Inside each station of a driveshaft flex disc, a bolt sleeve sits off centre in a steel bushing with rubber between. The sleeve needs equally firm support in both directions, and this piece takes up the surplus room on the wide side.

Datum is the bushing's centre, with +x toward the wide side. The bushing's bore is 30.4 mm and its length 25 mm. The sleeve is 20 mm across, with its axis at x = -2.5 mm, so the near wall is 2.7 mm from it. Match that gap on the +x side. The sleeve pushes mainly along x, with up to 7.7 kN, through rubber.

While the rubber is injected, a tapered pin from each mould half locates the piece at x = 12.7 mm. The pin is 1.2 mm across at its tip and widens by 0.3 mm per millimetre of length. Rubber should cover both ends. We need 180,000 a year.

Equal support means that the sleeve should see the same wall on both sides. So the hollow face is the bushing's bore mirrored about the sleeve: a 15.2 mm radius centred at x = -5 mm. The outer face follows the bore itself. Between them lies a crescent 5 mm thick in the middle, leaving 2.7 mm to the sleeve as on the near side.

A full crescent would end in feather edges, weak both in the part and in the punches. I stop it at 150 degrees, where it is still about 2 mm thick, and round the corners to 0.6 mm.

The section is constant along the axis and the load arrives through rubber, so pressed and sintered steel suits it, with little waste. It is 23 mm long, 1 mm short of the bushing at each end, for rubber to cover. The punches form a 1 mm deep tapered dimple in each end for the mould's pins.

CAD program (OpenSCAD, mm):

```openscad
// Backing. It lies on the +x side of the bushing's bore.

$fn = 192;

OFFSET = 2.5;  // the sleeve's axis lies this far from the bushing's centre, toward -x
BUSH_BORE = 30.4;
BACKING_L = 23;
BACKING_ANGLE = 150;
BACKING_R = 0.6;
PIN_TIP_D = 1.2;  // a pin of each mould half holds it
PIN_ROOT_D = 2.4;
PIN_L = 4;
PIN_DEPTH = 1;

// The two pins that hold the backing against the bushing's wall while the cushion is moulded.
module mould_pins() {
    for (side = [0, 1])
        mirror([0, 0, side])
            translate([BUSH_BORE / 2 - OFFSET, 0, BACKING_L / 2 - PIN_DEPTH])
                cylinder(h = PIN_L, r1 = PIN_TIP_D / 2, r2 = PIN_ROOT_D / 2);
}

module sector(r, angle) {
    intersection() {
        circle(r);
        polygon([
            [0, 0],
            for (a = [-angle / 2, 0, angle / 2]) 2 * r * [cos(a), sin(a)]
        ]);
    }
}

module backing_profile() {
    offset(r = BACKING_R) offset(delta = -BACKING_R)
        difference() {
            sector(BUSH_BORE / 2, BACKING_ANGLE);
            translate([-2 * OFFSET, 0])  // its hollow mirrors the bore about the sleeve
                circle(BUSH_BORE / 2);
        }
}

difference() {
    linear_extrude(height = BACKING_L, center = true)
        backing_profile();
    mould_pins();
}
```
